The back of an earmuff's cup has to keep out noise of up to 110 dB and close airtight on an ABS ring. Their seam is a flat oval of 100.4 x 78 mm, and its middle is the datum. On the ring, 1.75 mm in from the edge, runs a tongue 1 mm high, which tapers from 0.96 mm wide at the seam to 0.5 mm, with a 0.3 mm ridge on top. Inside, the ear and the sound absorber need 20 mm of depth from the seam.

When the earmuffs are folded, a leg of the headband passes close behind: an arc of 93.8 mm radius, centred 67.4 mm to the head side of the seam and 5.6 mm above the datum. From 20 mm either side of its middle, a sleeve stands 1.2 mm further in. The yearly need is 300,000, for a product that is carried on the belt and gets knocked.

ABS is the natural choice: it is tough, and it welds ultrasonically to the ABS ring. A groove 1 mm deep in the rim takes the tongue with 0.08 mm at each flank, and the ridge melts to seal the seam.

The wall is the barrier to noise, so it is 3.5 mm thick, and 3 mm where the lower panel and the scoop with its border are sunk. The shell stands 26 mm high, which leaves 22.5 mm inside.

Its back is curved to 93 mm radius about nearly the same centre as the band's leg, and so nests 0.4 mm inside it when folded. Across the width it is crowned to 90 mm radius, which drops it more than 2 mm where the sleeve's edges stand inward. A scoop lowers the upper end of the back further. The form narrows all the way from the rim, so it leaves a two-part mould without side cores.

CAD program (FreeCAD, mm):

```python
"""Cup shell. X points up and Z away from the head; the origin lies in the seam, 0.2 mm above its middle."""

import FreeCAD as App
import Part
from FreeCAD import Vector
from math import cos, hypot, radians, sin, sqrt

cup_a = 50
oval_angle = 55
cup_b, wall = 39, 3.5
weld_w = 1.1
weld_h = 1
dome_rows = [(0, 50.4, 50, 39), (5, 49.2, 48, 38.2), (10, 45.8, 45.3, 36.3), (15, 38.5, 42, 33),
             (20, 28, 37.5, 28), (24, 18, 33, 22.5), (28, 7, 27.5, 16)]
back_centre, back_r, back_crown_r = (5.4, -67), 93, 90
scoop_centre, scoop_r, scoop_crown_r = (59, 37), 30.8, 110
border_centre, border_r = (45.5, 26), 19
panel_corner, panel_slope, panel_r, panel_depth = (-27.5, 3.5), 11, 4, 0.5


def polar(radius, angle):
    return radius * cos(radians(angle)), radius * sin(radians(angle))


def oval_radii(a, b):
    """End and side radius of a four-arc oval with half axes a and b."""
    c, s = polar(1, oval_angle)
    apart = (a - b) / (c + s - 1)
    return a - apart * c, b + apart * s


def oval(a, b, centre=(0, 0, 0)):
    end_r = oval_radii(a, b)[0]
    x, y = polar(end_r, oval_angle)
    x += a - end_r
    points = [Vector(*centre) + Vector(px, py, 0) for px, py in (
        (x, y), (0, b), (-x, y), (-a, 0), (-x, -y), (0, -b), (x, -y), (a, 0), (x, y))]
    return Part.Wire([Part.Arc(*points[i:i + 3]).toShape() for i in (0, 2, 4, 6)])


def crowned_wheel(centre, radius, crown, hollow):
    """A wheel about the cup's width axis, with a tread that bulges or is hollow by the radius crown."""
    x, z = centre
    half = cup_b + 5
    sag = crown - sqrt(crown**2 - half**2)
    edge_r = radius + (sag if hollow else -sag)
    hub_1, hub_2 = Vector(x, -half, z), Vector(x, half, z)
    edge_1, edge_2 = Vector(x + edge_r, -half, z), Vector(x + edge_r, half, z)
    profile = Part.Wire([
        Part.makeLine(hub_1, edge_1),
        Part.Arc(edge_1, Vector(x + radius, 0, z), edge_2).toShape(),
        Part.makeLine(edge_2, hub_2),
        Part.makeLine(hub_2, hub_1),
    ])
    return Part.Face(profile).revolve(Vector(x, 0, z), Vector(0, 1, 0), 360)


def dome(inset):
    """The solid form of the cup shell, with its crowned back and its scoop, smaller all round by inset."""
    sections = []
    for i, row in enumerate(dome_rows):
        below, above = dome_rows[max(i - 1, 0)], dome_rows[min(i + 1, len(dome_rows) - 1)]
        slopes = [(above[k] - below[k]) / (above[0] - below[0]) if i else 0 for k in (1, 2, 3)]
        low, high, wide = (size - inset * hypot(1, slope) for size, slope in zip(row[1:], slopes))
        a = (high + low) / 2
        sections.append(oval(a, min(wide, a - 1), ((high - low) / 2, 0, row[0])))
    body = Part.makeLoft(sections, True, False, False, 8)
    body = body.common(crowned_wheel(back_centre, back_r - inset, back_crown_r - inset, False))
    body = body.cut(crowned_wheel(scoop_centre, scoop_r + inset, scoop_crown_r - inset, True))
    if inset < 1:
        # the edges of the back and the scoop, all well above the seam
        body = body.makeFillet(2.5 - inset, [e for e in body.Edges if e.BoundBox.ZMin > 1])
    return body


def weld_tongue(gap, melt):
    """The tongue on the seam, wider by gap at each flank, under an energy director that melts down by melt."""
    _, low, high, wide = dome_rows[0]
    points = [(-weld_w / 2 - gap, -0.3), (weld_w / 2 + gap, -0.3), (0.25 + gap, weld_h),
              (0, weld_h + melt), (-0.25 - gap, weld_h)]
    # section of the oval ring: x inward, y away from the head
    section = Part.makePolygon([Vector(0, cup_b - wall / 2 - x, y) for x, y in points + points[:1]])
    tongue = oval((high + low) / 2, wide).makePipeShell([section], True, False, 0)
    return tongue.translated(Vector((high - low) / 2, 0, 0)).removeSplitter()


x, z = panel_corner
dx, dz = polar(30, 90 - panel_slope)

# the sunk glossy panel at the bottom, and the sunk scoop with its border
outline = [(x - cup_a, z), (x, z), (x + dx, z + dz), (x - cup_a, z + 30), (x - cup_a, z)]
panel = Part.Face(Part.makePolygon([Vector(px, cup_a, pz) for px, pz in outline]))
panel = panel.extrude(Vector(0, -2 * cup_a, 0))
corner = [e for e in panel.Edges if (e.CenterOfMass - Vector(x, 0, z)).Length < 0.01]
panel = panel.makeFillet(panel_r, corner)
border = Part.makeCylinder(border_r, 2 * cup_a)
border.Placement = App.Placement(Vector(border_centre[0], cup_a, border_centre[1]),
                                 App.Rotation(Vector(1, 0, 0), 90))
panels = panel.fuse(border).cut(dome(panel_depth))

shell = dome(0).cut(panels).cut(dome(wall)).cut(weld_tongue(0.08, 0))

result = shell
Part.show(result)
```
